- Holds the lower ends of two upright guide shafts, on which a filling head slides 215 mm up and down.
- Datum: the front face, lower edge and centreline of a 10 mm aluminium mounting plate, 170 mm wide.
- Shafts: ground, 20 mm, 391 mm long. Their axes lie 58 mm each side of the centreline and 32 mm in front of the plate, and must be parallel. They end 7 mm above the plate's lower edge and have no fixing of their own.
- Worst load: 483 N at the filling lance, 338 mm in front of the shafts. Over 373 mm between the shafts' end supports, that puts 440 N fore and aft on this part.
- Room: a cover leaves 90 mm each side of the centreline, 70 mm in front of the plate and 10 mm below its edge. The screw heads under the sliding carriage come down to about 31 mm above that edge.
- Dry, with some solvent vapour. 40 a year.

If the shafts are not parallel, the carriage binds. Both seats are therefore bored in one set-up, in a single block that spans them. It is milled from 6061, which is stiff and holds a bore's size, and then anodised.

The seats are blind, 20 mm in diameter and 18 mm deep, with 7 mm of metal below. The shafts stand on that floor, so they need no clamp or screw at this end. Each seat takes 220 N, or 0.6 MPa over 20 x 18 mm.

The block is 25 mm high, which leaves about 6 mm below the carriage's screw heads at the end of its stroke. At 170 x 58 mm in plan, it keeps some 16 mm of metal outside the seats and clears the cover on every side.

Two M6 screws enter from behind the plate, 35 mm each side of the middle, so nothing stands out in front. They sit at mid-height, only 3.5 mm below the middle of the shaft seats, and so pull almost in line with the load.

The part in FreeCAD (millimetres):

```python
"""Lower block. The origin lies midway between the shafts' axes, 32 in front of the plate's front face and level with its lower edge; y points to the plate."""

import FreeCAD as App
import Part
from FreeCAD import Vector

DOWN = Vector(0, 0, -1)
FRONT = Vector(0, -1, 0)
SIDES = (-1, 1)
PITCH = {3: 0.5, 4: 0.7, 5: 0.8, 6: 1, 8: 1.25, 10: 1.5, 16: 2}
BACK_Y = 680
LIFT_W, LIFT_PLATE_T, LIFT_Y, LIFT_FRONT = 170, 10, 638, 612
LIFT_PLATE_Y = BACK_Y - LIFT_PLATE_T
LOWER_BLOCK_Z = (1060, 1085)
SHAFT_D, SHAFT_X, SHAFT_SEAT = 20, 58, 18
BLOCK_SCREW_X = 35


def pair(pitch, at=(0, 0)):
    return [(at[0] + s * pitch / 2, at[1]) for s in SIDES]


def drill(shape, points, way, d, depth):
    return shape.cut([Part.makeCylinder(d / 2, depth, point, way) for point in points])


def tap(shape, points, way, d, depth):
    """Blind threads, drilled three pitches deeper."""
    shape = drill(shape, points, way, d, depth)
    return drill(shape, points, way, d - PITCH[d], depth + 3 * PITCH[d])


def level(points, z):
    return [Vector(x, y, z) for x, y in points]


def upright(points, y):
    return [Vector(x, y, z) for x, z in points]


BLOCK_REAR = LIFT_PLATE_Y - LIFT_Y


def shaft_block(high):
    front = LIFT_FRONT - LIFT_Y
    block = Part.makeBox(LIFT_W, BLOCK_REAR - front, high, Vector(-LIFT_W / 2, front, 0))
    return tap(block, upright(pair(2 * BLOCK_SCREW_X, (0, high / 2)), BLOCK_REAR), FRONT, 6, 14)


high = LOWER_BLOCK_Z[1] - LOWER_BLOCK_Z[0]
lower = shaft_block(high)
lower = drill(lower, level(pair(2 * SHAFT_X), high), DOWN, SHAFT_D, SHAFT_SEAT)

result = lower
Part.show(result)
```
